- Stator sheet of a small three-phase speed generator; 24 sheets of 0.5 make a stack 12 long.
- Inside it turns a six-pole ring magnet, 45 across and 10 long, at up to 4800 rpm, giving 0.78 T in the gap.
- Winding: 180 turns a phase of 0.5 mm wire, in paper liners.
- The stack sits in an 80 mm bore under a spring. It must turn there by hand for timing, with a screwdriver put in from behind, at the left and right of the rim.
- 120,000 sheets a year.

The flux alternates at 240 Hz at top speed, so this is electrical steel, M400-50A, punched in a progressive die and coated.

Eighteen slots give one per pole and phase, and each holds 60 wires. The slots are 5.5 wide with round ends, which is ample for that wire and easy on the liner. The narrowest part of a tooth is 3.7 mm. It carries 0.78 × 8.0 × 10 / (3.7 × 12) = 1.4 T, short of saturation.

The bore is 46, for 0.5 mm of air. The slot mouths are 1.6 wide, enough to lay the wire in one strand at a time.

The outside is 79.9, so the stack turns in its seat with 0.1 mm of play. Four notches in the rim, two at each side, take the screwdriver. Each lies behind a tooth, where the ring outside the slots has metal to spare.

The part in build123d (millimetres):

```python
"""Tacho lamination."""

from functools import cache
from build123d import *

SHEET = 0.5
TACHO_D = 80
TACHO_BORE = 46
TACHO_PLAY = 0.1
TACHO_SLOTS = 18
TACHO_SLOT_D = 5.5
TACHO_SLOT_R = (26.5, 31)
TACHO_MOUTH = 1.6
TIMING_NOTCH, TIMING_ANGLES = (2, 3), (-10, 10, 170, 190)  # depth and width; each lies behind a tooth


def tacho_coil_side(inset=0):
    inner, outer = TACHO_SLOT_R
    with BuildSketch() as side:
        with Locations(((inner + outer) / 2, 0)):
            SlotCenterToCenter(outer - inner, TACHO_SLOT_D - 2 * inset)
    return side.sketch


@cache
def tacho_slot():
    with BuildSketch() as slot:
        add(tacho_coil_side())
        with Locations((TACHO_BORE / 2 + 1, 0)):
            Rectangle(4, TACHO_MOUTH)
    return slot.sketch


with BuildPart() as lamination:
    with BuildSketch():
        Circle((TACHO_D - TACHO_PLAY) / 2)
        Circle(TACHO_BORE / 2, mode=Mode.SUBTRACT)
        with PolarLocations(0, TACHO_SLOTS):
            add(tacho_slot(), mode=Mode.SUBTRACT)
        with Locations(*[Rot(0, 0, angle) * Pos(TACHO_D / 2, 0) for angle in TIMING_ANGLES]):
            RectangleRounded(2 * TIMING_NOTCH[0], TIMING_NOTCH[1], 0.5, mode=Mode.SUBTRACT)
    extrude(amount=SHEET)

result = lamination.part
```
